Flap folders swing above the floor of our machine, and a hand must not get at them from below. Design the closure for the frame's underside.

The frame is of 50 mm square tube with all undersides in one plane. The centre lines of the long tubes lie 765 mm apart, those of the end tubes 1362 mm. Each long tube has a 4 mm vent hole in its underside, at mid-length on the centre line; it must stay open for welding and coating. In each corner a foot plate, 80 mm along the long tube, 50 mm across and 12 mm thick, is welded under the frame, flush with its outer corner. Nothing may hang lower than the foot plates.

The closure carries only itself and fallen scraps of cardboard. It is fitted before the frame is coated. 60 a year.

This is a guard, not a structure, so a flat sheet is enough. I use 2 mm DC01, laser-cut in one piece and stitch-welded under the long tubes. It stays 10 mm above the foot plates' undersides.

The outline is 1362 x 765 mm, so each edge ends on a tube's centre line. That gives 25 mm of overlap for the welds and leaves no gap for fingers. Each corner has a notch of 59 x 29 mm that keeps 4 mm off the foot plate, so the plate's own weld has room. The corners are rounded by 3 mm.

Straight long edges would cover half of each tube's vent hole, and a stitch there would shut it. So each long edge has a notch at its middle, 12 mm wide and 6 mm deep, and the stitches stop 10 mm short of it. The overlap there is still 19 mm.

There are no bends: the tubes already hold the edges. Because the sheet is handled during welding and people reach under the machine, its cut edges are broken 0.3 mm on both faces before coating.

The part in build123d (millimetres):

```python
"""Floor pan."""

import math
from functools import cache
from build123d import *

TUBE = 50
POST_X, FRONT_Y, REAR_Y = 681, 310, 1075
POST_OUT = POST_X + TUBE / 2
BAY_FRONT, BAY_REAR = FRONT_Y + TUBE / 2, REAR_Y - TUBE / 2
FRAME_BOTTOM = 165
FOOT_PLATE_L = 80
SKIN = 2
VENT_NOTCH = (12, 6)  # width and depth; it keeps the vent hole under each long tube open, and the stitches stop 10 short of it
EDGE_BREAK, FINGER_D = 0.3, 12  # on the cut edges of pieces too large to tumble, and of a sheet's openings that a finger enters
CUT = Mode.SUBTRACT


def level(z):
    return Plane.XY.offset(z)


def outline(*corners, r=0, mode=Mode.ADD):
    """Sketches a polygon; a corner is rounded by r, or by its own third figure."""
    spots, runs = [Vector(c[0], c[1]) for c in corners], []
    for k, spot in enumerate(spots):
        radius = corners[k][2] if len(corners[k]) > 2 else r
        a, b = (spots[k - 1] - spot).normalized(), (spots[(k + 1) % len(spots)] - spot).normalized()
        half = math.radians(a.get_angle(b)) / 2
        leg = radius / math.tan(half)
        runs.append((spot + a * leg, spot + (a + b).normalized() * (radius / math.sin(half) - radius), spot + b * leg))
    edges = [Edge.make_three_point_arc(*run) for run in runs if (run[0] - run[2]).length > 1e-6]
    edges += [Edge.make_line(runs[k - 1][2], run[0]) for k, run in enumerate(runs) if (runs[k - 1][2] - run[0]).length > 1e-6]
    face = Face(Wire(edges))
    add(face if face.normal_at().Z > 0 else -face, mode=mode)


def bevel(edge, *faces):
    """The wedge that breaks the square edge between two faces; it runs out where a flange begins."""
    spot = edge.position_at(0)
    a, b = (face.normal_at(spot) * EDGE_BREAK for face in faces)
    section = Face(Wire.make_polygon([spot + a - 2 * b, spot + b - 2 * a, spot + a + b]))
    if edge.geom_type == GeomType.LINE:
        return Solid.extrude(section, edge.position_at(1) - spot)
    return Solid.revolve(section, math.degrees(edge.length / edge.radius), Axis(edge.arc_center, (spot - edge.arc_center).cross(edge.tangent_at(0))))


def brushed(sheet):
    """That sheet with its cut edges broken on both faces; the holes for screws and clinch nuts stay square."""
    with BuildPart() as p:
        add(sheet)
        beside = {}
        for face in p.faces():
            for edge in face.edges():
                beside.setdefault(edge, []).append(face)
        skin, bevels = list(p.faces().sort_by(SortBy.AREA)[-2:]), []
        for face in skin:  # both faces of the sheet, followed round its bends
            for edge in (e for wire in face.wires() if wire.length > math.pi * FINGER_D - 0.1 for e in wire.edges()):
                other, spot = next(f for f in beside[edge] if f != face), edge.position_at(0.5)
                angle = round(face.normal_at(spot).get_angle(other.normal_at(spot)))
                if angle == 90:
                    bevels.append(bevel(edge, face, other))
                elif angle == 0 and other not in skin:
                    skin.append(other)
        add(bevels, mode=CUT)
    p.part.unbrushed = sheet  # what the laser, brake and drill make
    return p.part


@cache
def make_floor_pan():
    """Keeps hands out of the folders from below.

    Drawn at its place in the machine: z = 0 is the shop floor and the frame's underside lies at z = 165; x = 0 is the frame's middle, and the front long tube's centre line lies at y = 310.
    """
    notch, vent, depth = POST_OUT - FOOT_PLATE_L - 4, VENT_NOTCH[0] / 2, VENT_NOTCH[1]
    half = ((vent, FRONT_Y + depth), (vent, FRONT_Y), (notch, FRONT_Y), (notch, BAY_FRONT + 4), (POST_X, BAY_FRONT + 4),
            (POST_X, BAY_REAR - 4), (notch, BAY_REAR - 4), (notch, REAR_Y), (vent, REAR_Y), (vent, REAR_Y - depth))
    with BuildPart() as p:
        with BuildSketch(level(FRAME_BOTTOM - SKIN)):
            outline(*half, *((-x, y) for x, y in half[::-1]), r=3)
        extrude(amount=SKIN)
    return brushed(p.part)


result = make_floor_pan()
```
